An idler gear in each of a robot's two drives needs a shaft that can't work its way outward. Measured outward from the side beam's inner face, the shaft runs in 4.95 mm holes through the beam (0 to 7.8 mm) and a second brick (8.0 to 15.8 mm), then carries the gear (16.0 to 23.8 mm) in a cross hole of 4.73 mm over 1.84 mm ribs. The beam's hole has a seat at its inner end, 6.2 mm wide and 0.8 mm deep; the other ends of the two holes have the same. Just 0.2 mm inboard of the beam stands a plug; outboard, a tyre begins at 28.4 mm. At stall the two gear meshes together push the gear sideways with 24 N, and it turns at 123 rpm. Quantity: 80,000 a year.

No collar fits in the 0.2 mm between beam and plug, so the stop has to lie inside the beam's seat. The axle gets a head of its own, 5.9 mm across and 0.8 mm thick, which turns in the 6.2 mm seat. The gear on the other side keeps it from sliding back.

From the head a cross section of 4.75 mm over 1.86 mm ribs runs out to the gear's far face, 23.9 mm overall. Its end is chamfered by 0.4 mm.

The second brick's outer seat doesn't carry the axle, so the gear's middle lies 4.9 mm beyond the end of the last bearing, and 24 N bends the axle by 118 N mm, about 17 MPa. Acetal takes that, and it runs dry in plastic holes with low friction. It is moulded in one piece and gated at the free end, because a vestige on the head would rub on the plug.

The model, in CadQuery:

```python
"""Stop axle."""

import cadquery as cq

PITCH = 8
PLAY = 0.1
SEAT_H = 0.8
AXLE_D, AXLE_RIB, AXLE_LEAD = 4.75, 1.86, 0.4
COLLAR_D = 5.9


def cross_bar(z0, z1, d=AXLE_D, rib=AXLE_RIB):
    plane = cq.Plane(origin=(0, 0, z0))
    arm = cq.Workplane(plane).rect(d + 1, rib).extrude(z1 - z0)
    return arm.union(cq.Workplane(plane).rect(rib, d + 1).extrude(z1 - z0))


def shaft(z0, z1, lead=AXLE_LEAD):
    """A length of cross axle along z with a chamfered upper end."""
    return (
        cq.Workplane("XY", origin=(0, 0, z0))
        .circle(AXLE_D / 2)
        .extrude(z1 - z0)
        .faces(">Z")
        .chamfer(lead)
        .intersect(cross_bar(z0, z1))
    )


# Its head runs in the seat of the side beam's hole
result = (
    cq.Workplane("XY")
    .circle(COLLAR_D / 2)
    .extrude(SEAT_H)
    .union(shaft(SEAT_H, 3 * PITCH - PLAY))
)
```
